Dust from a belt inside a robot's forearm must not fall on the glass. This lid closes the forearm's underside round the elbow. Positions are from the elbow axis, x along the arm.

- Forearm's underside: a round end of radius 72 running into straight sides 144 apart. It is a flat floor 5 thick, closed under this lid but for a 96 mm opening on the axis; a side wall about 8 thick stands along its edge.
- A fixed pulley stands in the opening. Its neck is 61.2 across. Its shoulder, 84 across, lies 2.5 below the forearm.
- The forearm turns round the pulley and is lowered over it with the lid already on.
- Air is drawn up into the arm, so a narrow gap is wanted, without contact.
- Another lid begins at x 110.
- The lid carries no load.
- 240 a year.

With no load to carry, the lid can be thin, and thinness matters: only 2.5 mm lies between forearm and shoulder. At 1.5 mm it leaves a 1 mm gap over the shoulder.

The hole is 63.2 mm, 1 mm clear all round the neck. Air therefore has to come in over the shoulder and then turn up past the neck, a simple labyrinth that nothing rubs in. The neck still passes through the hole when the arm is lowered.

The outline stays 0.5 mm inside the forearm's edge and stops at x 109.5, short of the next lid. Ten M3 screws sit 4.5 mm in from the forearm's side, in the middle of its wall, and hold the thin sheet flat.

5052 sheet is laser-cut, deburred and anodised; there is nothing to bend.

CAD program (FreeCAD, mm):

```python
"""Upper neck lid."""

import math
import FreeCAD as App
import Part
from FreeCAD import Vector

COVER_GAP = 0.5
UPPER_R = 72
LINK_WALL = 8
BELT_LID_T = 1.5
NECK_GAP = 1
UPPER_SEAM = 110
HTD_5M = dict(pitch=5, line=0.57, groove=3.2, depth=2.2, back=1.7, flare=6, flare_depth=0.7)
LIP = 5
FIXED_TEETH = 36
CLEARANCE = {3: 3.4, 4: 4.5, 5: 5.5, 6: 6.6, 8: 9, 12: 13.5}


def polar(r, angle):
    return r * math.cos(math.radians(angle)), r * math.sin(math.radians(angle))


def both_edges(points):
    """The points and their mirror images about y = 0."""
    return [(x, side * y) for side in (1, -1) for x, y in points if y or side > 0]


def pitch_r(teeth, form=HTD_5M):
    return teeth * form["pitch"] / (2 * math.pi)


def tip_d(teeth, form=HTD_5M):
    return round(2 * (pitch_r(teeth, form) - form["line"]), 1)


RIM = LINK_WALL / 2 + 0.5  # from a link's side to its lid screws
UPPER_NECK_POINTS = both_edges([*[polar(UPPER_R - RIM, angle) for angle in (105, 135, 165)], (20, UPPER_R - RIM), (UPPER_SEAM - 15, UPPER_R - RIM)])
seam = UPPER_SEAM
tips = tip_d(FIXED_TEETH)
points = UPPER_NECK_POINTS

r = UPPER_R - 0.5
end = seam - COVER_GAP
arc = Part.Arc(Vector(0, r, 0), Vector(-r, 0, 0), Vector(0, -r, 0)).toShape()
sides = Part.makePolygon([Vector(0, -r, 0), Vector(end, -r, 0), Vector(end, r, 0), Vector(0, r, 0)])
outline = Part.Wire([arc, *sides.Edges])
lid = Part.Face(outline).extrude(Vector(0, 0, BELT_LID_T))

holes = [Part.makeCylinder((tips + LIP + 2 * NECK_GAP) / 2, BELT_LID_T)]
holes += [Part.makeCylinder(CLEARANCE[3] / 2, BELT_LID_T, Vector(x, y, 0)) for x, y in points]
lid = lid.cut(holes)

result = lid
Part.show(result)
```
